A servo rotor carries five rings of eight arc magnets on a steel sleeve. Each ring of magnets needs a part that spaces it while the adhesive cures.

- Sleeve 74 mm across, magnet seat 127 mm long
- Magnets 4.7 mm thick, 24 long, 38° of arc, 45° apart; they go in from outside
- Cogging repeats every 15°; the five rings must share that angle evenly, without a jig for each
- A band is wound over the magnets at 83.4 mm diameter, and this part must stay clear of it
- 3,500 rpm, above 100 °C, epoxy
- 30,000 a year

Five rings over 15° means a step of 3° from each to the next. I build that step into the part, so that five equal mouldings set the whole rotor once the first is placed.

The cage is a ring 1 mm thick with eight fingers along the sleeve. Magnets leave gaps of 7°, and the fingers fill 6.8°. They are only 2.3 mm high, so adhesive can fill the space above them. Each finger ends in a tongue 0.8 mm long that enters a notch in the next ring, and the notch is offset by the 3°. Pitch is 25.2 mm, which gives each magnet of the first four rows 0.2 mm of end play. The fifth row has no ring behind it: its magnets have 1.2 mm to the end of the seat, and must be pushed up against their own ring before the adhesive cures.

The ring is 82.6 mm across and so stays 0.4 mm under the band. PPS-GF40 keeps its size when hot and flows into the thin ring. The fingers taper by 0.5° to leave the mould.

CAD program (FreeCAD, mm):

```python
"""Magnet cage. A ring with a finger between each two magnets of a row. The fingers' tongues enter the notches of the next cage, and set it on by the skew."""

import FreeCAD as App
import Part
from FreeCAD import Vector
from math import asin, cos, degrees, lcm, radians, sin, tan

SLOTS = 12
POLES = 8
MAGNET_L = 24
MAGNET_PLAY = 0.2
ROWS = 5
SKEW = 360 / lcm(SLOTS, POLES) / ROWS  # from row to row: the five share one cogging period evenly, and so cancel its first four harmonics
CAGE_D, CAGE_T, CAGE_PLAY, FINGER_T, FINGER_ARC = 82.6, 1, 0.1, 2.3, 6.8
TONGUE_FROM, TONGUE_ARC, TONGUE_H, TONGUE_PLAY = -3, 2.1, 0.8, 0.1  # angles from the middle of a finger
ROW_PITCH = CAGE_T + MAGNET_L + MAGNET_PLAY
SLEEVE_D = 74


def polar(r, angle, z):
    return Vector(r * cos(radians(angle)), r * sin(radians(angle)), z)


def sector(inner, outer, start, arc, z=0, inset=0):
    """The outline of a part of a ring, between two radii, with all its sides moved in by the inset."""
    inner, outer = inner + inset, outer - inset
    middle = start + arc / 2
    half_in = arc / 2 - degrees(asin(inset / inner))
    half_out = arc / 2 - degrees(asin(inset / outer))
    a, b, c = [polar(inner, middle + t * half_in, z) for t in (-1, 0, 1)]
    d, e, f = [polar(outer, middle + t * half_out, z) for t in (1, 0, -1)]
    return Part.Wire([
        Part.Arc(a, b, c).toShape(),
        Part.LineSegment(c, d).toShape(),
        Part.Arc(d, e, f).toShape(),
        Part.LineSegment(f, a).toShape(),
    ])


def tapered(inner, outer, start, arc, z, height, taper):
    """A sector that goes down from z and narrows on all sides."""
    top = sector(inner, outer, start, arc, z)
    bottom = sector(inner, outer, start, arc, z - height, height * tan(radians(taper)))
    return Part.makeLoft([top, bottom], True, True)


def around(shape):
    """A copy of the shape for each pole."""
    return [shape.rotated(Vector(0, 0, 0), Vector(0, 0, 1), 360 / POLES * k) for k in range(POLES)]


r = (SLEEVE_D + CAGE_PLAY) / 2
finger = tapered(r, r + FINGER_T, -FINGER_ARC / 2, FINGER_ARC, -CAGE_T, ROW_PITCH - CAGE_T, 0.5)
tongue = tapered(r + 0.3, r + FINGER_T - 0.3, TONGUE_FROM, TONGUE_ARC, -ROW_PITCH, TONGUE_H, 2)
notch = Part.Face(sector(r - 1, r + FINGER_T - 0.1, TONGUE_FROM - SKEW - TONGUE_PLAY, TONGUE_ARC + 2 * TONGUE_PLAY))
notch = notch.extrude(Vector(0, 0, -CAGE_T))

base = Vector(0, 0, -CAGE_T)
ring = Part.makeCylinder(CAGE_D / 2, CAGE_T, base).cut(Part.makeCylinder(r, CAGE_T, base))
# turned so that the seam of the bore falls in a notch
ring = ring.rotated(Vector(0, 0, 0), Vector(0, 0, 1), TONGUE_FROM - SKEW + TONGUE_ARC / 2)

cage = ring.cut(around(notch))
cage = cage.multiFuse(around(finger) + around(tongue)).removeSplitter()

result = cage
Part.show(result)
```
